A mower's front castor must swivel freely, and its stem must drop 8 mm when the machine is lifted. This sleeve turns in two bearings while the stem slides inside it. z = 0 is the lower bearing's underside.

- Bearings: 12 mm bore, 6 mm wide, at z = 0 to 6 and 36 to 42. Their outer rings sit against shoulders in the housing, at z = 6 and z = 36. The sleeve must hold both in place.
- Stem: stainless, 9.92 mm thick up to z = 22, then 7.92 mm. Its collar pushes up at z = −7, and a clip on it stops the drop at z = 44.5.
- A spring of 9.5 mm outside diameter sits on the stem's step and needs 16 mm of length when loaded.
- A wiper of 16 × 10 × 4 mm keeps dirt out at the lower end.
- The wheel trails by 38 mm. One castor may carry 70 N.
- Greased, outdoors, close to wet grass. 5,000 a year.

A stainless stem sliding in a stainless sleeve could seize, so the sleeve is brass. C360 turns quickly and runs well on steel with grease.

The outside is 12.01 mm, a light press in the bearings. A 20 mm flange below has a 15 mm shoulder that touches only the lower bearing's inner ring. A circlip in a groove above the upper bearing closes the stack. With 70 N at 38 mm, and bearings 36 mm apart, each sees about 74 N sideways.

The bore is 10 mm, which leaves only 1 mm of wall in the lower bearing. Above z = 38 it narrows to 8 mm. This step gives the spring its seat, guides the stem's thin end, and puts 1.75 mm of metal under the circlip's groove.

The flange is hollowed to 16 mm for the wiper. Its lower rim rests on the stem's collar and passes the wheel's load up to the bearing.

The part in build123d (millimetres):

```python
"""Stem guide, drawn at its height over the ground: the lower bearing's underside, z = 0 in the brief, is at z = 120 here."""

import math
from build123d import *

def bends(corners, inset=0):
    """Start, middle and end of each corner's arc, with the outline moved in by inset."""
    points = [Vector(c[0], c[1]) for c in corners]
    hand = math.copysign(1, sum(a.cross(b).Z for a, b in zip(points, points[1:] + points[:1])))
    arcs = []
    for k, corner in enumerate(corners):
        a, b = (points[k] - points[k - 1]).normalized(), (points[(k + 1) % len(points)] - points[k]).normalized()
        turn = math.atan2(a.cross(b).Z, a.dot(b))
        tip = points[k] + Vector(-a.Y - b.Y, a.X + b.X) * (hand * inset / (1 + math.cos(turn)))
        if len(corner) < 3 or not corner[2]:
            arcs.append((tip, None, tip))
            continue
        r = max(corner[2] - math.copysign(1, turn * hand) * inset, 0.5)
        leg = r * math.tan(abs(turn) / 2)
        arcs.append((tip - a * leg, tip + (b - a).normalized() * (r / math.cos(turn / 2) - r), tip + b * leg))
    return arcs


def outline(corners, inset=0, plane=Plane.XY):
    """A sketch through corners (x, y) or (x, y, radius)."""
    arcs, edges = bends(corners, inset), []
    for (start, middle, end), following in zip(arcs, arcs[1:] + arcs[:1]):
        if middle is not None:
            edges.append(Edge.make_three_point_arc(start, middle, end))
        edges.append(Edge.make_line(end, following[0]))
    return plane * Face(Wire(edges))


def section(profile, inset=0):
    """Half section (radius, height) of a round piece."""
    return outline(profile, inset, Plane.XZ)


def groove(outside, floor, start, width):
    """Corners of a groove in a half section."""
    return [(outside, start), (floor, start), (floor, start + width), (outside, start + width)]


TOWER_Z = 120
TOWER_TOP = 162
GUIDE_TOP = TOWER_TOP + 2.5  # the guide's flange and circlip hold both bearings on their shoulders
STEM_SEAT = 113
GUIDE_STEP = 158
STEM_WIPER = 4
WIPER_TOP = STEM_SEAT + STEM_WIPER + 0.2
STEM_GUIDE = [(8.3, STEM_SEAT), (10, STEM_SEAT), (10, TOWER_Z - 0.8), (7.5, TOWER_Z - 0.8), (7.5, TOWER_Z), (6.005, TOWER_Z), *groove(6.005, 5.75, TOWER_TOP + 0.1, 1.1), (6.005, GUIDE_TOP - 0.4), (5.8, GUIDE_TOP),
              (4, GUIDE_TOP), (4, GUIDE_STEP), (4.9, GUIDE_STEP), (4.9, GUIDE_STEP - 1), (5, GUIDE_STEP - 1), (5, WIPER_TOP), (8, WIPER_TOP), (8, STEM_SEAT + 0.3)]
profile = STEM_GUIDE

with BuildPart() as piece:
    revolve(section(profile), Axis.Z)

result = piece.part
```
